The electrics of a placement machine are wired on the bench, then slid into the base from the rear in one go. This is the floor they stand on.

Distances are from the machine's front face and its middle.
- Rear posts leave 1,510 mm between them. Front uprights end at 80; the rear panel is at 1,558.
- It rests on three painted cross members, 100 mm wide, centred at 90, 780 and 1,508.5, with M5 threads at ±620.
- A switchgear panel (35 kg) screws down at 448 back, at −665, −215 and 235.
- A card rack (14 kg): 400 × 240 mm hole pattern centred at 520, 600 back.
- A transformer (28 kg): 260 × 140 mm pattern centred at −450, 620 back.
- All take M6 × 12 screws from above; there is no access from below once it is in.
- It must conduct to earth and resist rust. 200 a year.

A flat plate is enough, because the cross members carry it at both ends and in the middle. It is 1,470 × 1,464 mm, which leaves 20 mm to each rear post as it slides in.

With the panel, rack and transformer all in the front bay, 590 mm clear, a 3 mm plate sees about 90 N m. Over its width that is 41 MPa, with about 4 mm of sag. Folded edges would stiffen it, but sag does no harm once it is down. The press-in nuts stand 4.1 mm below the plate and the ends of their screws up to 6 mm, so it slides in on two 50 × 10 mm flat bars, laid front to back over the cross members at −450 and 520, which are then drawn out to lower it. It can't be carried in by its ends: loaded, it weighs 128 kg and would sag over 80 mm.

Galvanised DX51D resists rust without paint, so every unit screwed to it has bare metal for earthing. It is cut by laser. Twelve holes of 8.75 mm are then drilled and reamed for press-in M6 nuts, which let the units and an earth lead be fastened from above. Six 5.5 mm holes take the screws into the cross members.

Its fixings alone give the plate no sure way to earth: it lies on paint, and only the threads of its six screws touch bare steel. So the twelfth nut, at −380, 200 back, clear of the flat bar, takes an earth lead of its own to the earth bar on the switchgear panel. The wiring's designer is asked for this lead: 6 mm², with an M6 ring terminal, held by an M6 × 10 screw and a lock washer.

The model, in FreeCAD:

```python
"""Chassis."""

import FreeCAD as App
import Part
from FreeCAD import Vector


def pair(half, about=0):
    return (about - half, about + half)


def row(count, pitch, about=0):
    return [about + (k - (count - 1) / 2) * pitch for k in range(count)]


def seats(x, y, z):
    """A grid of places at height z; each of x, y is one number or several."""
    xs, ys = (v if isinstance(v, (list, tuple)) else [v] for v in (x, y))
    return [Vector(a, b, z) for a in xs for b in ys]


CLEAR = {3: 3.4, 4: 4.5, 5: 5.5, 6: 6.6, 8: 9, 10: 11, 12: 13.5}
PRESS_NUT = {4: (5.4, 7.9, 2), 6: (8.75, 11.1, 4.1)}
DEPTH = 1560
SKIN = 1.5  # the rear panel's thickness
REAR = DEPTH - SKIN
SILL_TOP = 160
BASE_FRONT = 40
TUBE = 100
CROSS_Y = (BASE_FRONT + TUBE / 2, 780, REAR - TUBE / 2)
CHASSIS_X, CHASSIS_Y, CHASSIS_T, CHASSIS_SCREW_X = pair(735), (81, 1545), 3, pair(620)
CHASSIS_TOP = SILL_TOP + CHASSIS_T
CHASSIS_SCREWS = seats(CHASSIS_SCREW_X, CROSS_Y, SILL_TOP)
PANEL_X = (-730, 300)
PANEL_Y = 420
PANEL_SCREWS = seats(row(3, 450, sum(PANEL_X) / 2), PANEL_Y + 28, SILL_TOP)
CARD_RACK, CARD_RACK_SIZE = (520, 600), (380, 280, 266)
TRANSFORMER, TRANSFORMER_SIZE = (-450, 620), (240, 180, 230)


def floor_screws(at, size):
    return seats(pair(size[0] / 2 + 10, at[0]), pair(size[1] / 2 - 20, at[1]), SILL_TOP)


FLOOR_UNIT_SCREWS = floor_screws(CARD_RACK, CARD_RACK_SIZE) + floor_screws(TRANSFORMER, TRANSFORMER_SIZE)
EARTH_SCREW = seats(-380, 200, SILL_TOP)  # holds the plate's own earth lead
FLOOR_NUTS = PANEL_SCREWS + FLOOR_UNIT_SCREWS + EARTH_SCREW


def block(x, y, z):
    """A box between three pairs of coordinates."""
    return Part.makeBox(abs(x[1] - x[0]), abs(y[1] - y[0]), abs(z[1] - z[0]), Vector(min(x), min(y), min(z)))


def drill(shape, places, d, depth):
    return shape.cut([Part.makeCylinder(d / 2, depth, p) for p in places])


chassis = block(CHASSIS_X, CHASSIS_Y, (SILL_TOP, CHASSIS_TOP))
chassis = drill(chassis, CHASSIS_SCREWS, CLEAR[5], CHASSIS_T)
chassis = drill(chassis, FLOOR_NUTS, PRESS_NUT[6][0], CHASSIS_T)

result = chassis
Part.show(result)
```
